An airbrush needs a paint nozzle with a 0.3 mm opening, closed by a needle whose point grows from 0.04 to 0.6 mm over 4.7 mm and is pressed home with about 6 N. It screws into a brass nose with an M2 x 0.25 thread, 3.5 deep, and must seal on the flat 2.8 mm face round that thread. Measured forward from that face, an air cap surrounds it with a 2.4 mm bore from 0.9 to 3.4 and a 1.05 mm orifice that ends at 4.0; the tip should stand just through the orifice and leave an even ring for the air. Paints carry water, alcohol or acetone, and users unscrew the nozzle now and then. The yearly need is 200,000.

The needle wears on the seat at every stroke, so the nozzle is turned from nickel silver, which is harder than free-cutting brass and bears these thinners.

The tip stands 4.2 mm ahead of the nose, 0.2 mm beyond the cap. It is 0.6 mm across, which leaves 0.15 mm of wall round the 0.3 mm opening, and it widens rearward. The seat is a cone 0.4 mm long with the needle's own slope, so they meet on a surface and not on an edge.

Behind the seat the bore steps from 0.5 to 0.7 and 1.0 mm, which keeps the fine drilling short. Flats 1.8 mm apart take a wrench. They stop ahead of a full 2.8 mm collar, so the metal-to-metal seal is unbroken. A relief behind the collar lets it seat fully. The drilled opening can scatter by about 0.03 mm and must be gauged.

The model, in CadQuery:

```python
"""Nozzle: its tip is at the origin and Z runs rearward, so the nose's face lies at Z = 4.2."""

from math import radians, tan
import cadquery as cq


def fall(d, z, edge=0.2):
    """The chamfered rear end of a diameter."""
    return [(d, z - edge), (d - 2 * edge, z)]


TIP_D, POINT_D, POINT_L = 0.04, 0.6, 4.7
POINT_SLOPE = (POINT_D - TIP_D) / POINT_L
ORIFICE, SEAT_L, NOZZLE_SHOULDER, NOZZLE_L = 0.3, 0.4, 4.2, 7.1
NOZZLE_COLLAR_D, NOZZLE_COLLAR, NOZZLE_FLATS = 2.8, 3.7, 1.8
NOZZLE_THREAD_D, NOZZLE_THREAD_START = 2, NOZZLE_SHOULDER + 0.9
NOZZLE_RELIEF_D = 1.7
NOZZLE_FRONT = [(0.6, 0), (1.6, 2.2), (2.2, 2.5), (2.2, NOZZLE_COLLAR), (NOZZLE_COLLAR_D, NOZZLE_COLLAR)]
NOZZLE_REAR = [
    (NOZZLE_COLLAR_D, NOZZLE_SHOULDER),
    (NOZZLE_RELIEF_D, NOZZLE_SHOULDER),
    (NOZZLE_RELIEF_D, NOZZLE_THREAD_START),
    (NOZZLE_THREAD_D, NOZZLE_THREAD_START),
    *fall(NOZZLE_THREAD_D, NOZZLE_L, 0.15),
]
NOZZLE_SEAT = [(ORIFICE, 0), (ORIFICE + POINT_SLOPE * SEAT_L, SEAT_L)]
NOZZLE_BORES = [(1, 4.8, 118), (0.7, 5.7, 118), (0.5, NOZZLE_L - SEAT_L - 0.04, 118)]  # d, depth, the drill's angle


def turned(outline):
    """The solid that an outline of diameters and heights sweeps about Z."""
    corners = [(0, outline[0][1])] + [(d / 2, z) for d, z in outline]
    if outline[-1][0] > 0:
        corners.append((0, outline[-1][1]))
    return cq.Workplane("XZ").polyline(corners).close().revolve(360, (0, 0, 0), (0, 1, 0))


def drill(length, d, depth, point):
    """The hole that a drill sinks into the rear face of a turned piece."""
    floor = length - depth
    tip = floor - d / 2 / tan(radians(point / 2))
    return turned([(d, length + 0.2), (d, floor), (0, tip)])


nozzle = turned(NOZZLE_FRONT + NOZZLE_REAR)
for d, depth, point in NOZZLE_BORES:
    nozzle = nozzle.cut(drill(NOZZLE_L, d, depth, point))
nozzle = nozzle.cut(turned(NOZZLE_SEAT))

# Two flats on the front end
flats = (
    cq.Workplane("XY")
    .rarray(1, NOZZLE_FLATS + NOZZLE_COLLAR_D, 1, 2)
    .rect(NOZZLE_COLLAR_D, NOZZLE_COLLAR_D)
    .extrude(NOZZLE_COLLAR)
)

result = nozzle.cut(flats)
```
